A mower's 12 V starter battery stands on a sheet shelf and must stay there on steep banks and rough ground.

Measured from the centre of the battery's base:

- The battery is 150 mm long, 87 mm wide and 145 mm high, and weighs 4 kg.
- Two terminals, 14 mm in diameter, stand on top at ±55 mm along and 28 mm to one side. Keep 8 mm from them.
- A foam pad, 100 mm long, lies on the middle of the top, squeezed to 7 mm. Leave 2 mm free at each end of the case.
- The shelf has M6 threads at ±93.5 mm on the long centreline. Its nearer end is 108 mm from the centre, the other 142 mm.
- Load: 118 N upward over bumps.
- The battery is changed every few years, with one hand tool.
- Damp, with some acid mist.
- Yearly need: 300.

For 300 a year a strip with four bends needs no tool of its own. I cut it from 2 mm DC01, which folds without cracking at an inside radius equal to its thickness. Black paint, put on after folding, keeps the damp and acid mist off it.

It forms a hat, 154 mm long and 152 mm high inside: the case plus 2 mm at each end, and 7 mm above for the pad. A width of 25 mm stays 8.5 mm clear of the terminals.

The feet reach 24 mm beyond the legs. Each has a slot 10 × 6.6 mm, so the M6 screw tolerates 2 mm of error either way from four bends. At the foot each leg lifts with 59 N, about 9.3 mm from the edge of the screw's head, and bends a 25 × 2 mm section: about 33 MPa.

The top is the weak place, and sets the sheet's thickness. The pad spreads the 118 N over 100 mm. On hinged ends the middle would bend with 59 × (77 − 25) = 3,070 N mm; the stiff corners take about 1,300 of that, and 1,770 N mm remain. In 1.5 mm sheet that would be about 190 MPa. DC01 can be counted on for only 140 MPa, so a hard bump could leave the top bowed and the battery loose. In 2 mm sheet it is about 106 MPa. The foam's own pressure adds nothing to this while it is below 118 N, because a lifting battery first takes its weight and that pressure off the shelf.

The model, in build123d:

```python
"""Battery strap."""

import math
from build123d import *

SIDES = (-1, 1)
STRAP_T = 2  # 1.5 would let the top bow over a hard bump
STRAP_W = 25
STRAP_FOOT = 24
STRAP_HOLE = 14.5  # from a leg's outside to the shelf's thread
STRAP_SLOT = 10
FOAM_GAP = 7
HOLDER_PLAY = 2
STARTER_BATTERY = (150, 87, 145)
STARTER_STRAP_L = STARTER_BATTERY[0] + 2 * HOLDER_PLAY
CLEARANCE = {3: 3.4, 5: 5.5, 6: 6.6, 8: 9, 10: 11}


def outline(*corners):
    """A face through (x, y) or (x, y, radius) corners."""
    points, stops = [Vector(c[0], c[1]) for c in corners], []
    for i, (corner, p) in enumerate(zip(corners, points)):
        if len(corner) < 3 or not corner[2]:
            stops.append((p, None, p))
            continue
        a, b = (points[i - 1] - p).normalized(), (points[(i + 1) % len(points)] - p).normalized()
        half = math.acos(a.dot(b)) / 2
        back = corner[2] / math.tan(half)
        stops.append((p + a * back, p + (a + b).normalized() * (corner[2] / math.sin(half) - corner[2]), p + b * back))
    edges = []
    for (start, middle, end), following in zip(stops, stops[1:] + stops[:1]):
        if middle is not None:
            edges.append(Edge.make_three_point_arc(start, middle, end))
        if (following[0] - end).length > 1e-6:
            edges.append(Edge.make_line(end, following[0]))
    return Face(Wire(edges))


def bent(path, t, r):
    """The section of a sheet that lies to the left of path; r is the inside radius, unless a corner has its own."""
    points = [Vector(p[0], p[1]) for p in path]
    ways = [(b - a).normalized() for a, b in zip(points, points[1:])]
    near, far = [], []
    for corner, p, a, b in zip(path, points, ways[:1] + ways, ways + ways[-1:]):
        q, turn = p + Vector(-a.Y - b.Y, a.X + b.X) * (t / (1 + a.dot(b))), a.cross(b).Z
        inside = corner[2] if len(corner) > 2 else r
        near.append((p.X, p.Y, (inside + t * (turn > 0)) * (abs(turn) > 1e-9)))
        far.append((q.X, q.Y, (inside + t * (turn < 0)) * (abs(turn) > 1e-9)))
    return outline(*near, *far[::-1])


def strap_screws(length):
    """The x of a strap's two screws, from the middle of what it holds."""
    return [s * (length / 2 + STRAP_T + STRAP_HOLE) for s in SIDES]


length = STARTER_STRAP_L
height = STARTER_BATTERY[2] + FOAM_GAP
corner = STRAP_T

half, toe = length / 2, length / 2 + STRAP_T + STRAP_FOOT
with BuildPart() as strap:
    with BuildSketch(Plane.XZ):
        add(bent([(-toe, 0), (-half, 0), (-half, height, corner), (half, height, corner), (half, 0), (toe, 0)], STRAP_T, STRAP_T))
    extrude(amount=STRAP_W / 2, both=True)
    with BuildSketch():
        with Locations(*[(x, 0) for x in strap_screws(length)]):
            SlotOverall(STRAP_SLOT, CLEARANCE[6])
    extrude(amount=STRAP_T, mode=Mode.SUBTRACT)

result = strap.part
```
